People lift a 4.9 kg drone battery out of its well by a handle that folds into the lid, sometimes with gloves and a jerk, so allow 100 N. The handle turns on two 3 mm pins that come in from the lid's sides, 3.8 mm below the surface. It folds into a groove 8.5 mm deep. The groove is 104 mm wide overall, its two side channels are 10 mm wide, and it ends 99 mm from the pins. A solid island between the channels reaches 74 mm from the pins; fingers go into the gap beyond it. Folded, nothing may stand above the lid. It lives outdoors, and we need 600 a year.

A flat U fits the groove, and a laser cuts it from 6 mm aluminium plate with no tool to pay for. It is tumbled to take off sharp edges and left bare, since 6061 stands the weather.

The bar is 8 mm wide, which leaves play in the 10 mm channels. The U is 102 mm wide and reaches 98 mm from the pins, so the gap to the island is 90 - 74 = 16 mm for fingertips. With 100 N in the middle of a 94 mm span, the cross bar sees 2350 N mm on 64 mm³, or 37 MPa.

The 6 mm thickness puts the top 0.8 mm under the lid's surface. Behind the pins the arms run on by only 3 mm. Their corners then swing at a radius of 4.2 mm, and the groove's floor is 4.7 mm from the pin. A tail of 4 mm would strike it. The pin holes are 3.2 mm, drilled from the side after cutting.

The part in build123d (millimetres):

```python
"""Battery handle."""

from build123d import *

HANDLE = (98, 102)
HANDLE_BAR = 8
HANDLE_T = 6
HANDLE_PIN = 3


def handle_blank():
    with BuildPart() as handle:
        with BuildSketch() as outline:
            with Locations((-HANDLE_T / 2, 0)):
                Rectangle(HANDLE[0] + HANDLE_T / 2, HANDLE[1], align=(Align.MIN, Align.CENTER))
                Rectangle(HANDLE[0] + HANDLE_T / 2 - HANDLE_BAR, HANDLE[1] - 2 * HANDLE_BAR, align=(Align.MIN, Align.CENTER), mode=Mode.SUBTRACT)
            fillet(outline.vertices().filter_by(lambda v: v.X > 0), 6)
        extrude(amount=HANDLE_T / 2, both=True)
    return handle.part


with BuildPart() as handle:
    add(handle_blank())
    with Locations(Plane.XZ):
        Hole(HANDLE_PIN / 2 + 0.1)

result = handle.part
```
